The supply hose of a track-mounted robot lies in an open tray that travels with the carriage. Your part is the rim along the tray's outer edge, which keeps the hose from rolling off.

The tray's floor is 4 mm steel plate. Its outer edge is an arc of 480 mm radius covering 165°, followed by a straight 210 mm that leaves the arc tangentially. The rim is welded along this whole edge. The hose is 48 mm in diameter and is pushed outward as the robot turns. It comes up from below outside the tray, crosses over the rim, and is clamped in two holders on the floor, which carry its middle 40 mm above the floor.

The floor rests on only three supports, so most of its edge is free and could do with stiffening. People walk past and brush against the tray. Spatter falls on it. We build 200 a year.

A round hose pushes sideways at its middle, 24 mm above the floor where it lies flat, but 40 mm where it leaves a holder. So the rim stands 45 mm above the floor, which is still low enough to lift the hose out by hand. With a rim of only 25 mm, the hose would meet the edge 15 mm below its middle near the holders, and could climb over it. Where the hose crosses over the rim, 200 mm of rubber edging is pushed onto the upper edge after painting, against chafing. With about 3 mm of rubber on the edge, the hose's middle must cross 72 mm above the floor (45 + 3 + 24), and the hose's designer is asked to lead it that high.

The same strip continues 36 mm below the floor. That makes it 85 mm high, an upright rib that stiffens the free edge of a thin plate without another part.

It is one strip of 4 mm S235, about 1.6 m long, equal in thickness to the floor for an even weld. It is laser-cut flat and rolled to a 480 mm inside radius over 165°, with the last 210 mm left straight. One piece avoids a joint where the hose would rub.

The upper and lower edges are broken by 0.3 mm before rolling, because hands and hose touch them. So are the upright edges at the strip's two ends, where people brush past. The strip's four corners are rounded to 5 mm, since a square corner would still catch a sleeve. The rim is painted together with the tray.

CAD program (build123d, mm):

```python
"""Tray rim. The origin is the centre of the arc, at the level of the shop floor; the top of the tray's floor lies at z = 830."""

from build123d import *

EDGE_BREAK = 0.3


def break_edges(*faces):
    """Those round the outline of the faces, but not those between them."""
    edges = [edge for face in faces for edge in face.edges()]
    chamfer([edge for edge in edges if edges.count(edge) == 1], EDGE_BREAK)


def block(xs, ys, zs):
    return Solid.make_box(xs[1] - xs[0], ys[1] - ys[0], zs[1] - zs[0], Plane((xs[0], ys[0], zs[0])))


def outline(*corners):
    """A flat shape through corners (x, y); a third number rounds that corner."""
    with BuildSketch() as shape:
        with BuildLine():
            Polyline(*[c[:2] for c in corners], close=True)
        make_face()
        for x, y, *radius in corners:
            if radius:
                fillet(shape.vertices().sort_by_distance((x, y, 0))[0], radius[0])
    return shape.sketch


TRAY_RADIUS = 480
TRAY_FROM = 105
TRAY_STRAIGHT = 210
TRAY_SHEET = 4
TRAY_RIM = (790, 875)  # rubber edging, not drawn, is pushed onto the top where the hose crosses
TRAY_CORNER = 5  # of the strip's four corners


def arc_wall(radii, heights, angles):
    with BuildPart() as wall:
        with BuildSketch(Plane.XZ.rotated((0, 0, angles[0]))):
            add(outline((radii[0], heights[0]), (radii[1], heights[0]), (radii[1], heights[1]), (radii[0], heights[1])))
        revolve(axis=Axis.Z, revolution_arc=angles[1] - angles[0])
    return wall.part


with BuildPart() as rim:
    add(arc_wall((TRAY_RADIUS, TRAY_RADIUS + TRAY_SHEET), TRAY_RIM, (TRAY_FROM, 270)))
    add(block((0, TRAY_STRAIGHT), (-TRAY_RADIUS - TRAY_SHEET, -TRAY_RADIUS), TRAY_RIM))
    fillet([edge for edge in rim.edges() if edge.length < 2 * TRAY_SHEET], TRAY_CORNER)  # only the edges across the strip's ends are so short
    break_edges(*rim.faces().sort_by(SortBy.AREA)[-4:])  # the strip's inside and outside, each an arc and a straight

result = rim.part
```
